Please draw the rivet on which a small nylon gate turns. Datum: the plate's middle plane, forward positive.

The gate's front has a recess 8.8 mm wide and 1.5 mm deep, with its floor at 3.1 mm; the head must end flush. From there the rivet runs through 3.3 mm holes in both nylon cheeks and in a steel sleeve, to the gate's back at -9.3 mm. The sleeve is the gate's journal: it turns in the plate, together with the gate. Only 1.35 mm of nylon bears on the rivet in the front cheek. Behind the gate lies a steel washer, 2.7 x 6 x 0.5 mm.

The rivet is closed at assembly, for good, and the gate must still turn freely. A thumb can push the gate with 70 N. The shop has no annealing furnace. It's outdoors and wet, and we build 20,000 a year.

Closing the rivet must neither split its tail nor pinch the nylon, and both points shape it.

Cold heading would harden the tail, and nothing here can soften it again. So I turn the rivet from solution-annealed 304 bar and drill the tail. The tail is 2.6 mm with a 1.7 mm bore, and is rolled out to 3.9 mm over the washer, 0.6 mm a side beyond the washer's hole. First samples should be checked for splits.

The shank is 3.2 mm and ends in a shoulder, 12.44 mm behind the head. The nylon between them is 12.4 mm when dry, so the washer seats on the shoulder and closing the rivet doesn't pinch the gate. The 0.04 mm to spare won't outlast the wet: nylon swells by 1% or more, here at least 0.12 mm, and the head and washer then grip the cheeks. The gate still turns, because the rivet and sleeve turn with it in the plate.

The head is 8.5 mm wide and 1.5 mm high, which fills the recess. If the front cheek took all 70 N, the nylon would bear 70 / (3.2 x 1.35) = 16 MPa, which is acceptable for an occasional push.

The part in OpenSCAD (millimetres):

```openscad
// Gate rivet. Its hollow tail is rolled over a washer that seats on its shoulder, so that setting it doesn't load the gate.

$fn = 96;

GATE_FRONT = 4.6;
HUMP_Z = -9.3;
RIVET_HEAD_D = 8.5;
RIVET_HEAD_H = 1.5;
RIVET_HEAD_R = 0.3;
RIVET_EDGE = 0.2;
RIVET_D = 3.2;
// semi-tubular and annealed, rolled to 1.5 x the tail
RIVET_TAIL_D = 2.6;
RIVET_BORE = 1.7;
RIVET_SET_D = 3.9;
RIVET_SET_H = 0.5;
RIVET_WASHER = [2.7, 6, 0.5]; // ISO 7089 M2.5

RIVET_SEAT = HUMP_Z - 0.04;
RIVET_POINT = 0.3; // the bore ends in the drill's point

under = RIVET_SEAT - RIVET_WASHER[2];
end = under - RIVET_SET_H;

// Points of a quarter circle, counterclockwise from angle a
function quarter(centre, r, a) =
    let (n = $fn / 4)
    [for (i = [0 : n]) centre + r * [cos(a + 90 * i / n), sin(a + 90 * i / n)]];

rotate_extrude()
    polygon(concat(
        [
            [0, RIVET_SEAT + RIVET_POINT],
            [RIVET_BORE / 2, RIVET_SEAT]
        ],
        quarter([RIVET_BORE / 2 + 0.5, end + 0.5], 0.5, 180),
        quarter([RIVET_SET_D / 2 - 0.3, end + 0.3], 0.3, 270),
        [
            [RIVET_SET_D / 2, under],
            [RIVET_TAIL_D / 2, under],
            [RIVET_TAIL_D / 2, RIVET_SEAT],
            [RIVET_D / 2, RIVET_SEAT],
            [RIVET_D / 2, GATE_FRONT - RIVET_HEAD_H]
        ],
        quarter([RIVET_HEAD_D / 2 - RIVET_EDGE, GATE_FRONT - RIVET_HEAD_H + RIVET_EDGE], RIVET_EDGE, 270),
        quarter([RIVET_HEAD_D / 2 - RIVET_HEAD_R, GATE_FRONT - RIVET_HEAD_R], RIVET_HEAD_R, 0),
        [[0, GATE_FRONT]]
    ));
```
